This is the visible skin of a headboard strip, so it has to sit smooth. Underneath is a padded board 1,567 mm long and 14 mm thick overall. From its centre line, the long edges average 85.5 mm up and down. Both wave together by 27 mm each way, in two arcs of 784 mm chord and about 2.9 m radius. The neighbouring strips' finished edges are 3.5 mm from the board's edges, and we want an even 3 mm seam. The back is closed later by a thin panel whose edge lies 5 mm inside the finished outline; it must hide any raw edge. Backs and heads rub on the front daily. Dry bedroom, pale colour. We make 20,000 a year.

A 0.5 mm upholstery fabric takes exactly the half millimetre that the seam allows at each edge. It is stretched over the padded face, taken round all four edges, and glued and stapled behind.

The return on the back is 15 mm wide. The closing panel starts 5 mm inside the finished outline, so it laps the return by 10.5 mm and hides the raw edge. The rest of the back stays bare, which saves cloth.

The arcs are so shallow, at about 2.9 m radius, that the cloth can follow both the hollow and the full halves of the wave by stretching. The finished piece is 1,568 mm long and 15 mm thick.

The part in FreeCAD (millimetres):

```python
"""Middle cover."""

import FreeCAD as App
import Part
from FreeCAD import Vector

CLOTH = 0.5
WRAP = 15
HEAD_W = 1568
HEAD_H = 520
SEAM_PITCH, SEAM_GAP, WAVE = 175, 3, 27
PAD = 2
THIN_PLY = 12


def wave_board(inset, bottom, thickness):
    """A headboard board between two seams; each wave is two equal arcs."""
    x, y = HEAD_W / 2, (SEAM_PITCH - SEAM_GAP) / 2 - inset
    ends = Part.makeBox(
        HEAD_W - 2 * inset,
        HEAD_H,
        thickness,
        Vector(-x + inset, -HEAD_H / 2, bottom),
    )

    def p(px, py):
        return Vector(px, py, bottom)

    outline = [
        Part.Arc(p(-x, -y), p(-x / 2, -y + WAVE), p(0, -y)),
        Part.Arc(p(0, -y), p(x / 2, -y - WAVE), p(x, -y)),
        Part.LineSegment(p(x, -y), p(x, y)),
        Part.Arc(p(x, y), p(x / 2, y - WAVE), p(0, y)),
        Part.Arc(p(0, y), p(-x / 2, y + WAVE), p(-x, y)),
        Part.LineSegment(p(-x, y), p(-x, -y)),
    ]
    wire = Part.Wire([curve.toShape() for curve in outline])
    return Part.Face(wire).extrude(Vector(0, 0, thickness)).common(ends)


def cover(ply, foam):
    # What the wrapped edge of a cover leaves free.
    bare_back = wave_board(CLOTH + WRAP, -CLOTH, CLOTH)
    board = wave_board(0, -CLOTH, ply + foam + 2 * CLOTH)
    rims = [
        e for e in board.Edges
        if abs(e.Vertexes[0].Z - e.Vertexes[-1].Z) < 1e-6
    ]
    return (
        board.makeFillet(CLOTH, rims)
        .cut(wave_board(CLOTH, 0, ply + foam))
        .cut(bare_back)
    )


result = cover(THIN_PLY, PAD)
Part.show(result)
```
